- Pivot for two latches in a plastic housing 45 mm wide. Only the right latch is driven; the pin must make the left one follow through 21°.
- Latches: each 3.4 thick, centred 18.5 either side of the mid-plane. Their holes are 5.94 round with flats 3.54 apart.
- Housing bearings: 6.2 mm bores between the latches. The side walls have 6.6 mm openings.
- Goes in from the right in one push, after the latches are in place, and must stay there without further parts.
- Nothing may stand out beyond the housing's sides.
- Return spring force is under 10 N at a 14.7 mm arm. Cabinet air, -25 to +55 °C, self-extinguishing.
- 50,000 a year.

Turning two latches together takes a keyed shaft: 6 mm round to run in the bores, with flats 3.6 mm apart that sit 0.06 mm tight in the latches.

A 6.4 mm head stops it on the right latch. The far end is split for 11 mm and has small barbs with a tapered lead-in, which snap behind the left latch. Each half is 1.05 mm thick and bends in by 0.43 mm at the barb, 9 mm from its root: 1.5 × 1.05 × 0.43 / 9² is about 0.8 % strain. The 1.5 mm slit leaves room for that.

Unfilled PA6 V0 suits the flexing end. The mould parts along the pin's axis, so both halves form the flats and the slit, and no slide is needed. The gate sits on a flat 0.5 mm deep on the head, where its stub stays below the rim and off the running surface.

At 44.6 mm long, the pin ends 0.2 mm inside each side of the housing.

CAD program (CadQuery, mm):

```python
"""Latch pin. The latches' pivot, whose flats make them swing as one."""

import cadquery as cq

WIDTH = 45
WALL, RIB, PLAY, SNUG = 2, 1.5, 0.2, 0.1
HALF = WIDTH / 2
INSIDE = HALF - WALL
PIN_HEAD = 6.4
LATCH_X = 18.5
LATCH_T = 3.4
PIN_D = 6
KEY_W = 3.6
SPLIT_L = 11
GATE_FLAT = 0.5  # sinks the gate's stub under the rim of the pin's head


def key(d, wide):
    """The latch pin's section: round, with two flats."""
    return cq.Sketch().circle(d / 2).rect(wide, 2 * d, mode="i")


tip, catch = PLAY - HALF, -LATCH_X - LATCH_T / 2 - SNUG
head_start = LATCH_X + LATCH_T / 2

head_section = (
    cq.Sketch()
    .circle(PIN_HEAD / 2)
    .push([(GATE_FLAT, 0)])
    .rect(PIN_HEAD, 2 * PIN_HEAD, mode="i")
)
head = (
    cq.Workplane("YZ", origin=(head_start, 0, 0))
    .placeSketch(head_section)
    .extrude(HALF - PLAY - head_start)
)

# The split end has a lead-in. It springs through both latches and snaps behind the left one
shank = (
    cq.Workplane("YZ", origin=(catch, 0, 0))
    .placeSketch(key(PIN_D, KEY_W))
    .extrude(INSIDE - catch)
)
lead_in = (
    cq.Workplane("ZY", origin=(catch, 0, 0))
    .rect(KEY_W, KEY_W + 4 * PLAY)
    .extrude(catch - tip, taper=18)
)
split = (
    cq.Workplane("YZ", origin=(tip, 0, 0))
    .rect(RIB, PIN_HEAD)
    .extrude(SPLIT_L)
)

result = head.union(shank).union(lead_in).cut(split)
```
